A link pulls and pushes the fingers of a prosthetic hand through a ball on a cross pin. The middle finger holds one end of that pin. This part holds the other end and takes its share of the force to the knuckle shaft.

- Shaft: 6 mm square, steel.
- Pin: hardened, 3 mm in diameter, parallel to the shaft. From the shaft's centre it lies at -4.7 and -11.0 mm, measured along the square's two sides.
- Room along the shaft: 3.05 mm, between the ball's face and the end of a bearing sleeve.
- Force on the pin: up to 1,800 N when the link pulls and 1,100 N when it pushes, half of it on this part.
- The part goes onto the pin first; the shaft is pushed through it later.
- Yearly need: 200.

With the pin held at one end only, the link's force would bend it and twist the finger. This cheek closes the fork.

The room is 3.05 mm, so I use 3 mm plate. Rolled plate can be about 0.1 mm thicker than its nominal size, which is more than the 0.05 mm to spare, so it is measured before cutting and ground down to 3 mm where it is over 3.03 mm. A flat outline suits laser cutting, and the square is broached afterwards to 6.05 mm so that the shaft slides through. The pin's hole is 2.98 mm, a press fit on the 3 mm pin, which also keeps the cheek in place.

The outline is two circles and their tangents: a radius of 6.5 mm round the shaft and 3.5 mm round the pin. That leaves 2.2 mm outside the square's corners and 2 mm beside the pin. Half of 1,800 N pulls on the eye with 900 / (2 × 2 × 3) = 75 MPa. 7075-T6 carries that easily; its hardness matters more at the square, where the torque presses on narrow strips near the corners.

The model, in OpenSCAD:

```openscad
// Lever cheek. With the middle finger's heel it makes the fork for the link's pin.

$fn = 96;

SQUARE = 6;
SQUARE_PLAY = 0.05;
HUB_R = 6.5;
LEVER_R = 12;
LEVER_ANGLE = -113;
LEVER_PIN = [3, 16];
LEVER_CHEEK = 3;
DRIVER_THICK = 12;
DRIVER_EYE_R = 3.5;
eps = 0.01;

function polar(radius, angle) = radius * [cos(angle), sin(angle)];

// Two circles and what lies between them.
module band(a, radius_a, b, radius_b) {
    hull() {
        translate(a) circle(radius_a);
        translate(b) circle(radius_b);
    }
}

module square_hole() {
    cube([SQUARE + SQUARE_PLAY, SQUARE + SQUARE_PLAY, 3 * DRIVER_THICK], center = true);
}

module lever_outline() {
    band([0, 0], HUB_R, polar(LEVER_R, LEVER_ANGLE), DRIVER_EYE_R);
}

module cheek() {
    difference() {
        linear_extrude(LEVER_CHEEK) lever_outline();
        square_hole();
        translate(polar(LEVER_R, LEVER_ANGLE))
            translate([0, 0, -eps])
                cylinder(r = LEVER_PIN[0] / 2 - 0.01, h = LEVER_CHEEK + 2 * eps);
    }
}

cheek();
```
